- Turns the specimen table of a vacuum coater at 30 rpm, round a sensor holder that stands still in its middle.
- Datum: the table's axis at the worm wheel's mid-plane, plus toward the table.
- Holder: a 6.47 mm stem through the whole spindle; its wider head begins at 30.
- Ball bearings, 10 × 19 × 5, at -8.5 to -3.5 and 9 to 14. Their outer rings slide, so the inner rings must sit tight.
- Bronze worm wheel between the inner rings: bore 10.025, M3 set screw at 5.3. Wheel and bearings go on from the minus end.
- Housing: floor at -9.5; cover up to 19, with a 16.5 mm opening.
- Table: underside at 24, bore 19, 4 thick there, with two 3.4 mm holes on a 26 mm circle. It comes off for scrubbing.
- Loads: 0.4 N m; table and specimens, about 0.3 kg.
- High vacuum, fluorinated grease. 300 a year.

A still stem has to pass through a turning shaft, so the spindle is hollow. Its 7 mm bore leaves about 0.26 mm round the stem. I turn it from stainless steel 304, which stays strong with a thin wall and needs no coating in the vacuum.

The journal is 10.005 mm across, a tight fit for the bearings and a sliding one for the wheel. A 12.5 mm collar above it stops the upper bearing and passes the cover's opening.

The wheel's set screw bears on a flat, so that its burr can't jam the wheel. Only 1 mm of wall is left there. Even a plain tube of 9 × 7 mm would see just 400 N mm / 91 mm³ = 4.4 MPa from the drive. The screw itself loads the wall far more. At a usual 0.6 N m it presses with about 600 N mm / (0.2 × 3 mm) = 1000 N, and round its 2 mm point the wall would see 1000 N / (π × 2 mm × 1 mm) = 159 MPa in shear; 304 yields at about 120. So the screw must be tightened to 0.2 N m only, which gives 330 N and 53 MPa. That still holds the wheel: the point's grip on the flat gives 330 N × 1 mm = 330 N mm, and greasy friction at flat and bore 0.1 × 330 N × 9.5 mm = 310 N mm, together 640 against 400.

On top is a flange 32 mm across and 4 thick, 1 mm clear of the cover, with two M3 threads for the table. The table comes off again and again, and plain stainless screws would gall in these when dry, so I have its two screws silver plated. A lost one must be replaced by its like. A pilot of 18.95 mm, 3 high, centres the table each time it goes back on.

The part in OpenSCAD (millimetres):

```openscad
// Spindle.

$fn = 96;
eps = 0.01;

function polar(r, angle) = [r * cos(angle), r * sin(angle)];
function ring_of(r, count, start = 0) = [for (k = [0 : count - 1]) polar(r, start + 360 * k / count)];

TABLE_UP = 24;
TABLE_SCREWS = ring_of(13, 2, 90);
TABLE_BORE = 19;
SPINDLE_BORE = 7;
SPINDLE_FLANGE = [32, 4];
SPINDLE_PILOT = 3;
BEARING_Z = [-8.5, 9];
WHEEL_SCREW_Z = 5.3;
BEARING_W = 5;
JOURNAL_D = 10.005;
COLLAR_D = 12.5;
WHEEL_FLAT_R = 4.5;
WHEEL_FLAT = [WHEEL_SCREW_Z - 2.5, WHEEL_SCREW_Z + 2.5];
LEAD_IN = 0.5;

pilot = TABLE_BORE - 0.05;
top = TABLE_UP + SPINDLE_PILOT;
under = TABLE_UP - SPINDLE_FLANGE[1];

module bore(d, z0, z1, places = [[0, 0]]) {
    for (p = places)
        translate([p[0], p[1], z0 - eps])
            cylinder(d = d, h = z1 - z0 + 2 * eps);
}

// The seat of the worm wheel's set screw. Tighten this to 0.2 N m only: the wall here is 1 mm thick.
module wheel_flat() {
    translate([-JOURNAL_D, -JOURNAL_D, WHEEL_FLAT[0]])
        cube([JOURNAL_D - WHEEL_FLAT_R, 2 * JOURNAL_D, WHEEL_FLAT[1] - WHEEL_FLAT[0]]);
}

// Journal, collar, flange and pilot, with a lead-in at both ends.
module body() {
    rotate_extrude()
        polygon([
            [0, BEARING_Z[0]],
            [JOURNAL_D / 2 - LEAD_IN, BEARING_Z[0]],
            [JOURNAL_D / 2, BEARING_Z[0] + LEAD_IN],
            [JOURNAL_D / 2, BEARING_Z[1] + BEARING_W],
            [COLLAR_D / 2, BEARING_Z[1] + BEARING_W],
            [COLLAR_D / 2, under],
            [SPINDLE_FLANGE[0] / 2, under],
            [SPINDLE_FLANGE[0] / 2, TABLE_UP],
            [pilot / 2, TABLE_UP],
            [pilot / 2, top - LEAD_IN],
            [pilot / 2 - LEAD_IN, top],
            [0, top]
        ]);
}

difference() {
    body();
    bore(SPINDLE_BORE, BEARING_Z[0], top);
    bore(3, under, TABLE_UP, TABLE_SCREWS); // M3, for silver-plated screws
    wheel_flat();
}
```
